This part is the main structure of a racing quadcopter: it holds four motors, the control boards and a camera guard, and a battery is strapped flat beneath it. From its centre, x forward and y left, the motor axes stand at (±70.7, ±70.7) mm. Each motor is 28 mm across, with M3 holes on 16 or 19 mm circles and a 7 mm shaft end below. The boards need M3 holes on a 30.5 mm square about the centre. The guard has four feet, 4 mm square with 0.2 mm chamfers on the upright edges and tapped M3, at (±24.5, ±11.5) mm; their screws come from below with heads 5.7 mm across and 1.65 mm high, which must not touch the battery. Each motor pulls 12 N up, a hand may press 200 N on a motor mount, and crashes put 100 N on an arm's tip. Nothing may reach past 130 mm from the centre. Every gram counts; 1,000 are needed a year.

The 200 N on a motor mount sizes the arms. I mill the part from 7075-T6 plate (500 MPa yield) in two set-ups and anodise it.

Each arm is 10 mm wide and 4.5 mm deep. A channel from below leaves a 0.8 mm skin and two flanges, 3 mm wide where the channel starts, 50 mm from the centre. Stress there is 200 x 50 x 2.45 / 55.5 = 440 MPa. A solid arm of equal area would be 3 mm thick and reach 667 MPa. Inboard of the channel the arm is solid.

Four slots at each motor cover both hole circles, with 5.6 mm ribs under them for the screw heads. A 7.5 mm hole clears the shaft.

Square sockets, 4.2 mm wide and 0.8 mm deep, place the guard's feet. Counterbores 1.8 mm deep sink the heads 0.15 mm below the battery face. The boards' screws enter from below too, so their four holes have the same counterbores, 6 mm across and 1.8 mm deep, for button heads like the guard's. Under plain holes these heads would stand 1.65 mm proud, hold the battery off the face and could pierce a cell in a crash. 1.8 mm of metal is left to the nearest pocket. The blunt tips end 117.8 mm from the centre.

The part in CadQuery (millimetres):

```python
"""Base."""

from math import atan2, cos, degrees, radians, sin
import cadquery as cq

M3_CLEAR = 3.2
LEAD_IN = 0.3  # where an M3 screw enters its clearance hole, and a foot its socket
DIAGONAL = 200
BASE_T, BASE_EDGE_R = 4.5, 0.5
ARM_ANGLE, ARM_W = 45, 10
SIDE_R = 29  # between a front and a rear arm
NECK_STATION, NECK_R = 76.5, 18  # where the arm widens into its pad
PAD_STATION, PAD_CORNER_W, PAD_R = 101, 31, 21  # the leaf is a kite with rounded corners
TIP_STATION, TIP_R = 121, 5
ROOT_STATION, ROOT_R = 36, 20  # where the arm widens into the horn under a foot of the guard
HORN_X, HORN_Y, HORN_R = 28.3, 10, 2
SCOOP_X, SCOOP_R = 18, 8  # between the horns, front and rear
SHAFT_RELIEF_D = 7.5
MOTOR_PCDS, MOTOR_SLOT_W, MOTOR_SLOT_ANGLE = (16, 19), M3_CLEAR, 45  # 22xx motor face: M3 screws 16 and 19 apart
STACK_PITCH, STACK_HOLE_D = 30.5, M3_CLEAR  # flight controller stack: 30.5 x 30.5, M3
FOOT_HOLE_D = 3.4  # ISO 273 medium, so that the socket places the foot
FOOT_SINK, SOCKET_PLAY, SOCKET_R = 0.8, 0.1, 0.5  # a square socket places and clocks each foot; play a side
HEAD_SINK, HEAD_SINK_D = 1.8, 6  # the guard's and the boards' screw heads lie under the face that the battery is strapped to
SKIN_T, POCKET_R = 0.8, 1.8
HUB_RIB_W, HUB_POCKET_REACH = 7, 18  # a rib carries each arm through the hub
CHANNEL_STATION, FLANGE_WS = 50, (3, 1.8)  # an arm's two flanges taper from there to the neck
PAD_RIM, PAD_RIB_W = 1, 5.6  # a rib under each slot seats the head of the motor's screw
RAIL_T = 4
FOOT_PITCH, POST_W = 49, 4
BAY_W = 19  # 19 mm micro camera
FOOT_X, FOOT_Y = FOOT_PITCH / 2, (BAY_W + RAIL_T) / 2
SLOT_TRAVEL = (MOTOR_PCDS[1] - MOTOR_PCDS[0]) / 2
SOCKET_SIZE = (POST_W + 2 * SOCKET_PLAY, RAIL_T + 2 * SOCKET_PLAY)
POCKET_DEPTH = BASE_T - SKIN_T


def heading(angle):
    return cq.Vector(cos(radians(angle)), sin(radians(angle)))


def meet(a, a_angle, b, b_angle):
    """Where the line through a meets the line through b."""
    u, v = heading(a_angle), heading(b_angle)
    return cq.Vector(a) + u * ((cq.Vector(b) - cq.Vector(a)).cross(v).z / u.cross(v).z)


def on_arm(station, forward):
    return heading(ARM_ANGLE) * station + heading(ARM_ANGLE - 90) * forward


def rounded(corners):
    """A sketch from (corner, radius) pairs that run anticlockwise."""
    points = [corner for corner, _ in corners]
    face = cq.Sketch().polygon([*points, points[0]])
    for corner, radius in corners:
        nearest = cq.selectors.NearestToPointSelector(corner.toTuple())
        face = face.vertices(nearest).fillet(radius).reset()
    return face


def base_outline():
    quarter = [
        (cq.Vector(SCOOP_X, 0), SCOOP_R),
        (cq.Vector(HORN_X, HORN_Y), HORN_R),
        (on_arm(ROOT_STATION, ARM_W / 2), ROOT_R),
        (on_arm(NECK_STATION, ARM_W / 2), NECK_R),
        (on_arm(PAD_STATION, PAD_CORNER_W / 2), PAD_R),
        (on_arm(TIP_STATION, 0), TIP_R),
        (on_arm(PAD_STATION, -PAD_CORNER_W / 2), PAD_R),
        (on_arm(NECK_STATION, -ARM_W / 2), NECK_R),
        (cq.Vector(0, ARM_W / 2 / cos(radians(ARM_ANGLE))), SIDE_R),
    ]
    left = quarter + [(cq.Vector(-p.x, p.y), r) for p, r in quarter[-2::-1]]
    return rounded(left + [(cq.Vector(p.x, -p.y), r) for p, r in left[-2:0:-1]])


def motor_holes():
    """The shaft's relief and the screw slots of the front left motor."""
    return (
        cq.Workplane("XY", origin=on_arm(DIAGONAL / 2, 0).toTuple())
        .circle(SHAFT_RELIEF_D / 2)
        .polarArray(sum(MOTOR_PCDS) / 4, ARM_ANGLE + MOTOR_SLOT_ANGLE, 360, 4)
        .slot2D(SLOT_TRAVEL + MOTOR_SLOT_W, MOTOR_SLOT_W)
        .extrude(BASE_T)
    )


def hub_pocket():
    """Between the ribs of the two front arms."""
    apex = cq.Vector(HUB_RIB_W / 2 / sin(radians(ARM_ANGLE)), 0)
    corners = [meet(apex, angle, (HUB_POCKET_REACH, 0), 90) for angle in (-ARM_ANGLE, ARM_ANGLE)]
    face = rounded([(corner, POCKET_R) for corner in (apex, *corners)])
    return cq.Workplane("XY").placeSketch(face).extrude(POCKET_DEPTH)


def arm_pocket():
    """The channel under the front left arm, which opens out as far as the pad's ribs."""
    root, neck = (ARM_W / 2 - flange for flange in FLANGE_WS)
    flare = degrees(atan2(PAD_CORNER_W - ARM_W, 2 * (PAD_STATION - NECK_STATION)))
    apex = on_arm(DIAGONAL / 2 - PAD_RIB_W / 2 / sin(radians(MOTOR_SLOT_ANGLE)), 0)
    front, rear = ([
        (on_arm(CHANNEL_STATION, side * root), POCKET_R),
        (on_arm(NECK_STATION, side * neck), NECK_R),
        (meet(on_arm(NECK_STATION, side * neck), ARM_ANGLE - side * flare, apex, ARM_ANGLE + side * MOTOR_SLOT_ANGLE), POCKET_R),
    ] for side in (1, -1))
    face = rounded([*front, (apex, POCKET_R), *reversed(rear)])
    return cq.Workplane("XY").placeSketch(face).extrude(POCKET_DEPTH)


def pad_pockets():
    """Between the ribs of the front left pad: one at each side, and one under the tip."""
    reach = TIP_STATION - DIAGONAL / 2
    middle = (PAD_RIB_W + reach) / 2
    between_ribs = (
        cq.Workplane("XY", origin=on_arm(DIAGONAL / 2, 0).toTuple())
        .pushPoints([(middle, -middle), (middle, middle), (-middle, middle)])
        .rect(reach, reach)
        .extrude(POCKET_DEPTH)
    )
    return (
        cq.Workplane("XY")
        .placeSketch(base_outline())
        .extrude(POCKET_DEPTH)
        .faces(">Z").wires().toPending()
        .offset2D(-PAD_RIM)
        .extrude(-POCKET_DEPTH, combine=False)
        .intersect(between_ribs)
        .faces(">Z").wires().toPending()
        .offset2D(-POCKET_R)  # in and out again rounds the corners
        .offset2D(POCKET_R)
        .extrude(-POCKET_DEPTH, combine=False)
    )


def on_socket_rim(edge):
    center = edge.Center()
    return (
        abs(abs(center.x) - FOOT_X) < SOCKET_SIZE[0] / 2 + SOCKET_PLAY
        and abs(abs(center.y) - FOOT_Y) < SOCKET_SIZE[1] / 2 + SOCKET_PLAY
    )


base = (
    cq.Workplane("XY")
    .placeSketch(base_outline())
    .extrude(BASE_T)
    .faces("|Z").edges()
    .fillet(BASE_EDGE_R)
)

for tool in (motor_holes(), hub_pocket(), arm_pocket(), pad_pockets()):
    for angle in (0, 90, 180, 270):
        base = base.cut(tool.rotate((0, 0, 0), (0, 0, 1), angle))

sockets = (
    cq.Workplane("XY", origin=(0, 0, BASE_T - FOOT_SINK))
    .rarray(2 * FOOT_X, 2 * FOOT_Y, 2, 2)
    .rect(*SOCKET_SIZE)
    .extrude(FOOT_SINK)
    .edges("|Z")
    .fillet(SOCKET_R)
)
base = base.cut(sockets).edges(">Z").filter(on_socket_rim).chamfer(LEAD_IN)

for pitch_x, pitch_y, hole_d in (
    (STACK_PITCH, STACK_PITCH, STACK_HOLE_D),  # under the boards
    (2 * FOOT_X, 2 * FOOT_Y, FOOT_HOLE_D),  # under the guard's feet
):
    base = (
        base.faces("<Z").workplane(origin=(0, 0, 0))
        .rarray(pitch_x, pitch_y, 2, 2)
        .cboreHole(hole_d, HEAD_SINK_D, HEAD_SINK)
        .faces("<Z").workplane(offset=-HEAD_SINK, origin=(0, 0, 0))
        .rarray(pitch_x, pitch_y, 2, 2)
        .cskHole(hole_d, hole_d + 2 * LEAD_IN, 90)
    )

result = base
```
